A thruster with a 45 mm round motor housing hangs beside the frame of an underwater vehicle, leaning 20°. The part wanted grips the housing and joins it to two upright steel angles, whose facing sides are 12 mm apart. Take the thruster's axis and the housing's nose end as datum. Two M4 bolts cross the gap between the angles: one 35.5 mm out from the axis and 25 mm back, the other 40.7 mm out and 39.1 mm back. The angles' rounded ends come within 28.7 mm of the axis and must lie flat. The housing is free for gripping from 18 to 50 mm back. Thrust is 35 N along the axis and motor torque 0.9 N m at peak. The thruster must turn and slide for setting, then stay put in sea water. 120 needed yearly.

A slit ring can slide, turn and then lock, with one M4 screw across its ears. Torque is 0.9 / 0.0225 = 40 N at the surface; with 35 N of thrust that makes 53 N. At a friction of 0.15 the ring must press with about 355 N in all, which an M4 screw gives easily.

The ring is 25 mm long with a wall of about 5.5 mm. Its 12 mm lug fills the gap between the angles and reaches 46 mm out, leaving over 5 mm from each bolt's centre to the edge. The two holes stand askew in the lug, and so set the 20° lean.

A normal fillet at the lug's root would lift the angles' ends. Two round reliefs of 4.5 mm radius cut it away and still leave the lug 11 mm thick. A spot face seats the pinch screw's head. The outline is milled from 6061-T6 plate, drilled, slit and anodised.

CAD program (CadQuery, mm):

```python
"""Vertical thruster clamp. x points out through the lug, z along the thruster's axis toward its nose; z = 0 lies 8 mm ahead of the housing's nose end."""

import math
import cadquery as cq

PORT, STARBOARD = -1, 1
SIDES = (PORT, STARBOARD)
CLEAR = {2: 2.4, 2.5: 2.9, 3: 3.4, 4: 4.5, 5: 5.5, 6: 6.6}
HALF_WIDTH = 205
SIDE_T = 15
INNER = HALF_WIDTH - SIDE_T
CANT = 20
VERTICAL_AT = (8, 153.4, 229.7)
CAN_R = 22.5
CLAMP_R, LUG_T, SLIT, PINCH_AT, EAR, CLAMP_Z = 28, 12, 1.5, 31, (37, 8), (-53, -28)
PINCH_SEAT = 8  # a spot face seats the pinch screw's head flat beside the ear's root
RELIEF_R, RELIEF_AT = 4.5, (30, 10)  # reliefs at the root of a vertical clamp's lug let its angles lie flat
ANGLE_BOLT = 14.5
ANGLE_PITCH = 15
VERTICAL_MOUNT = (VERTICAL_AT[0], 179)


def angle_rows(rows):
    return [(k - (rows - 1) / 2) * ANGLE_PITCH for k in range(rows)]


def thruster_place(side):
    """x points out to the frame, z along the thruster's axis toward its nose."""
    lean, rise = math.sin(math.radians(CANT)), math.cos(math.radians(CANT))
    return cq.Plane(
        origin=(VERTICAL_AT[0], side * VERTICAL_AT[1], VERTICAL_AT[2]),
        xDir=(0, side * rise, -lean),
        normal=(0, side * lean, rise),
    )


bolts = [thruster_place(PORT).toLocalCoords(cq.Vector(VERTICAL_AT[0], ANGLE_BOLT - INNER, VERTICAL_MOUNT[1] + z))
         for z in angle_rows(2)]
VERTICAL_BOLTS = [(p.x, p.z) for p in bolts]


def clamp_body(reach, length):
    """A ring round the motor can, with a lug toward +x and ears toward -x."""
    base = cq.Workplane("XY", origin=(0, 0, CLAMP_Z[0]))
    lug = base.center(reach / 2, 0).rect(reach, LUG_T).extrude(length).edges("|Z and >X").fillet(1)
    ears = base.center(-EAR[0] / 2, 0).rect(EAR[0], 2 * EAR[1]).extrude(length).edges("|Z and <X").fillet(2)
    return (
        base.circle(CLAMP_R).extrude(length)
        .union(lug)
        .union(ears)
        .edges("|Z")
        .filter(lambda e: abs(math.hypot(e.Center().x, e.Center().y) - CLAMP_R) < 0.01)
        .fillet(4.5)
        .cut(base.circle(CAN_R + 0.05).extrude(length))  # room for the anodising
    )


def pinch(body, z, length):
    """The slit, and the screw across it."""
    slit = cq.Workplane("XY").box(EAR[0], SLIT, length).translate((-EAR[0] / 2, 0, z))
    screw = cq.Workplane("XZ", origin=(-PINCH_AT - 1, EAR[1], z))
    return (
        body.cut(slit)
        .cut(screw.circle(PINCH_SEAT / 2).extrude(-EAR[1]))
        .cut(screw.circle(CLEAR[4] / 2).extrude(EAR[1]))
        .cut(screw.circle(4 / 2).extrude(2 * EAR[1]))
    )


reach, length = 46, CLAMP_Z[1] - CLAMP_Z[0]
clamp = clamp_body(reach, length)
clamp = clamp.cut(
    cq.Workplane("XY", origin=(0, 0, CLAMP_Z[0]))
    .pushPoints([(RELIEF_AT[0], s * RELIEF_AT[1]) for s in SIDES])
    .circle(RELIEF_R)
    .extrude(length)
)
clamp = pinch(clamp, sum(CLAMP_Z) / 2, length)
clamp = clamp.cut(
    cq.Workplane("XZ", origin=(0, LUG_T / 2, 0))
    .pushPoints(VERTICAL_BOLTS)
    .circle(CLEAR[4] / 2)
    .extrude(LUG_T)
)

result = clamp
```
